Stray air pushes on a weighing pan and shifts the reading. This loose part surrounds the pan in a moisture analyzer's chamber, catches crumbs, and lifts out for washing.
- Datum: the weighing axis at the chamber's metal floor, on which it stands; y rearward.
- The pan is 90 mm across; its rim stands 17.4 high.
- A ring with a 22 mm spigot, 0.5 long, is fixed in the part's bottom round the axis.
- The pan's wire handle rests on the bottom. Its frame needs x ±59, y −56.2 to 52. Two wires leave forward at x ±5, about 18 high, and are lowered in from above.
- Screw heads on the floor begin at x ±65. The chamber leaves y −62 to 63, and 27 of height.
- Up to 199 °C; washed in water.
- No multi-stage press tools. 3,000 a year.

A deep-drawn tray would need press tools, so I fold one from laser-cut stainless of 0.6 mm. It measures 124 × 116 mm and is 20.5 high, 3 mm above the pan's rim, so that it keeps most of the air along the floor off the pan's edge. The handle's frame clears the walls by a millimetre or more.

Folded corners leave slits. The front and rear walls therefore carry 8 mm laps that reach round the side walls with 0.1 mm of play, which brings the width to 125.4. The laps are bent first, then the side walls, and the end walls last, so that their laps close over the sides.

The front wall has a notch, 22 mm wide at its foot and wider toward the top, which lets the handle's wires come down into place. The hole in the bottom is 22.2 mm for the ring's spigot. The sheet is polished, for washing and to take off the burr.

The model, in OpenSCAD:

```openscad
// Draft shield.

$fn = 96;
eps = 0.01;

SHEET = 0.6;
BEND = 0.6;
SHIELD = [124, 116, 20.5];
SHIELD_HOLE = 22.2;
SHIELD_NOTCH = [[-11, 4], [11, 4], [16.5, 22], [-16.5, 22]];
LAP = 8;
LAP_Z = 2.4;
LAP_PLAY = 0.1;

width = SHIELD[0];
length = SHIELD[1];
height = SHIELD[2];
outside = width + 2 * (LAP_PLAY + SHEET);
edge = BEND + SHEET;

module rounded_rectangle(x, y, r) {
    offset(r = r)
        square([x - 2 * r, y - 2 * r], center = true);
}

// A sheet's section with both ends folded up.
module folded(span, height) {
    translate([0, height])
        difference() {
            rounded_rectangle(span, 2 * height, edge);
            rounded_rectangle(span - 2 * SHEET, 2 * (height - SHEET), BEND);
            translate([-span / 2 - eps, 0])
                square([span + 2 * eps, height + eps]);
        }
}

// A sheet with four walls folded up.
module tray(width, length, height) {
    rotate([90, 0, 0])
        linear_extrude(length - 2 * edge, center = true)
            folded(width, height);
    rotate([90, 0, 90])
        linear_extrude(width - 2 * edge, center = true)
            folded(length, height);
}

difference() {
    union() {
        tray(width, length, height);

        // the end walls lap round the corners
        translate([0, 0, LAP_Z])
            linear_extrude(height - LAP_Z)
                difference() {
                    rounded_rectangle(outside, length, edge);
                    rounded_rectangle(outside - 2 * SHEET, length - 2 * SHEET, BEND);
                    square([outside + 2 * eps, length - 2 * (edge + LAP)], center = true);
                }
    }

    cylinder(h = 2 * (SHEET + eps), r = SHIELD_HOLE / 2, center = true);

    translate([0, -length / 2 + SHEET + eps, 0])
        rotate([90, 0, 0])
            linear_extrude(2 * SHEET + eps)
                polygon(SHIELD_NOTCH);
}
```
